Carrying a robot leg on its left hip drive, this part passes 50 N m between a spring and the thigh link, and 21 N m sideways. Heights are from the drive's inner face, positions from the hip axis with the leg straight down. The spring's end lies at 27.5 mm and takes 5 mm dowels at radii 15.6 and 16.2, at 212° and 286°, counted anticlockwise from rearward as seen from outside. A shaft with an 18 mm pilot has its flange at 37.8 mm and four M4 on radius 14.5, every 90° from 69°. The arm swings through a slot from 30.4 to 38.2 mm. Its hub reaches the spring through the 43 mm bore of a fixed cover, 28 to 29.5 mm high; a felt ring on the cover, 42.6 to 49 mm across and up to 31 mm high, wipes the hub. The link's channel is 39.2 mm wide, from 23.4 to 42.6 mm high. It has an M6 cross screw 76 mm down, at a height of 33 mm, and a 4 mm key pin 86 down and 8 forward, which ends at a height of 30 mm. Fixed stop faces, radius 28 to 37.3, stand 145° either side of a line 33° forward of straight down. The hip moves from 20° back to 110° forward. Fifty a year.

The slot leaves 7.8 mm, so the arm is 7 mm thick with 0.4 mm free each side. At its narrow end, 39 mm wide, 21 N m sideways gives 21,000 / (39 × 49 / 6) = 66 MPa, and 50 N m in the plane of swing 28 MPa. Milled 7075 carries both.

Pressed dowels take the spring's torque without play; the four screws only hold the lever to the shaft. The spring's end rests on two small lands, so the rest of it moves free.

Two lugs of radius 36.5 set the range. Their faces lie 67° ahead of the arm and 91° behind it, and meet the stops 1° past each end. At 50 N m a face carries about 1,600 N on 7 × 7 mm, or 33 MPa.

The end swells to a knuckle 39.14 × 19.14 mm and 33 long, which fills the channel with 0.03 mm a side. Its 2 mm bevels lead it in. A groove on the forward side lets the key pin pass, so a link for the other leg stands off.

The model, in CadQuery:

```python
"""Hip lever left."""

import math
import cadquery as cq

HIP_SLOPE = 33
HIP_RANGE = (-20, 110)
GEAR_Z, GEAR_W = 15.5, 12  # the spring lies sunk in a gear, flush with its top at 27.5
INNER_FOOT = ((15.6, 200), (16.2, 274))  # radius and angle of the two dowels that pin the inner end of the spring, before clocking turns them
LAND_W = 7.9
RELIEF = 0.3
SHAFT_PILOT = 18
COVER_BORE = 43
LEVER_Z = 30.8
LEVER_T = 7
LEVER_W = 41
HUB_R = 24.5
LEVER_SCREW_R, LEVER_SCREW_ANGLES = 14.5, (57, 147, 237, 327)
HEAD_Y, COUPLING_Y, KNUCKLE_LEAD = (-57, -92), -76, 2
KEY_PIN = (-8, -86)  # in the link, on its front side: the knuckle stops on it, and a link of the other leg stands off
LUG_R = 36.5
STOP_ANGLE = 145
OVERRUN = 1
CHANNEL_Z = 23.4
RAIL_Z = 42.6
SLIDER_T = 15
SLIDER_Z = 25.5
CHANNEL_W = 39.2
TIGHT = 4.97  # reamed for a pressed m6 dowel


def turned(x, y, angle):
    c, s = math.cos(math.radians(angle)), math.sin(math.radians(angle))
    return x * c - y * s, x * s + y * c


def both(half):
    """A right half, from the bottom up, and its mirror image."""
    return half + [(-x, y) for x, y in reversed(half)]


def upright(body, points):
    """The vertical edges that stand on the points."""
    return body.edges("|Z").filter(
        lambda e: any(math.dist((e.Center().x, e.Center().y), p) < 0.01 for p in points)
    )


SPRING_TOP = GEAR_Z + GEAR_W
SWING = (HIP_RANGE[0] - HIP_SLOPE, HIP_RANGE[1] - HIP_SLOPE)  # of the lever, from the line that lies 145 degrees from both stops, forward positive
CLOCKING = sum(SWING) / 2  # how far the spring's dowels and the shaft's screws are turned from their listed angles
LEVER_SCREWS = [turned(LEVER_SCREW_R, 0, angle + CLOCKING) for angle in LEVER_SCREW_ANGLES]
INNER_PINS = [turned(r, 0, angle + CLOCKING) for r, angle in INNER_FOOT]

# Two pressed dowels take the spring's torque, and four screws draw it against the output shaft's flange.
# Its two lugs meet the fixed stops, so the lever sets a joint's range.
half, tip = CHANNEL_W / 2 - 0.03, HEAD_Y[1]
low, high = CHANNEL_Z + 0.03, RAIL_Z - 0.03
rear = STOP_ANGLE - OVERRUN + SWING[0]
front = SWING[1] + OVERRUN - STOP_ANGLE

tip_corners = both([(half - KNUCKLE_LEAD, tip), (half, tip + KNUCKLE_LEAD)])
neck = both([(half, HEAD_Y[0]), (LEVER_W / 2, HEAD_Y[0] + 9)])
roots = both([(LEVER_W / 2, -math.sqrt(LUG_R**2 - (LEVER_W / 2) ** 2))])
lug_tips = [turned(0, -LUG_R, rear), turned(0, -LUG_R, front)]
lug_feet = [turned(0, -HUB_R, rear), turned(0, -HUB_R, front)]

lever = (
    cq.Workplane("XY", origin=(0, 0, LEVER_Z))
    .moveTo(*tip_corners[0])
    .lineTo(*tip_corners[1])
    .lineTo(*neck[0])
    .lineTo(*neck[1])
    .lineTo(*roots[0])
    .threePointArc(turned(0, -LUG_R, 60), lug_tips[0])
    .lineTo(*lug_feet[0])
    .threePointArc((0, HUB_R), lug_feet[1])
    .lineTo(*lug_tips[1])
    .threePointArc(turned(0, -LUG_R, -50), roots[1])
    .lineTo(*neck[2])
    .lineTo(*neck[3])
    .lineTo(*tip_corners[2])
    .lineTo(*tip_corners[3])
    .close()
    .extrude(LEVER_T)
)
lever = upright(lever, roots + lug_feet).fillet(3.5)
lever = upright(lever, lug_tips).fillet(1.5)
lever = upright(lever, neck).fillet(30)

# the knuckle that plugs into the link
knuckle = (
    cq.Workplane("XY", origin=(0, 0, low))
    .polyline(both([(half - KNUCKLE_LEAD, tip), (half, tip + KNUCKLE_LEAD), (half, HEAD_Y[0] - 2)]))
    .close()
    .extrude(high - low)
    .edges("|Z and >Y")
    .fillet(2)
)
lever = upright(lever.union(knuckle), tip_corners).fillet(1.5)

boss = (
    cq.Workplane("XY", origin=(0, 0, SPRING_TOP + RELIEF))
    .circle((COVER_BORE - 1) / 2)
    .extrude(LEVER_Z - SPRING_TOP - RELIEF)
)
lands = (
    cq.Workplane("XY", origin=(0, 0, SPRING_TOP))
    .pushPoints(INNER_PINS)
    .circle(LAND_W / 2)
    .extrude(LEVER_Z - SPRING_TOP)
)
lever = lever.union(boss).union(lands)

key_start, key_end = tip - 5, KEY_PIN[1] - 0.5
key_slot = (
    cq.Workplane("XY", origin=(0, 0, low))
    .center(KEY_PIN[0], (key_start + key_end) / 2)
    .slot2D(key_end - key_start + 5, 5, 90)
    .extrude(7)
)
coupling = (
    cq.Workplane("YZ")
    .center(COUPLING_Y, SLIDER_Z + SLIDER_T / 2)
    .circle(6 / 2)
    .extrude(half + 1, both=True)
)
lever = lever.cut(key_slot).cut(coupling)

for z, s in ((low, 1), (high, -1)):
    bevel = (
        cq.Workplane("YZ")
        .polyline([(tip, z), (tip + KNUCKLE_LEAD, z), (tip, z + s * KNUCKLE_LEAD)])
        .close()
        .extrude(half, both=True)
    )
    lever = lever.cut(bevel)

top = cq.Workplane("XY", origin=(0, 0, LEVER_Z + LEVER_T))
lever = lever.copyWorkplane(top).pushPoints([(0, 0)]).cskHole(SHAFT_PILOT, SHAFT_PILOT + 2 * 0.5, 90)
lever = lever.copyWorkplane(top).pushPoints(LEVER_SCREWS).hole(4)
lever = lever.copyWorkplane(top).pushPoints(INNER_PINS).hole(TIGHT)

result = lever
```
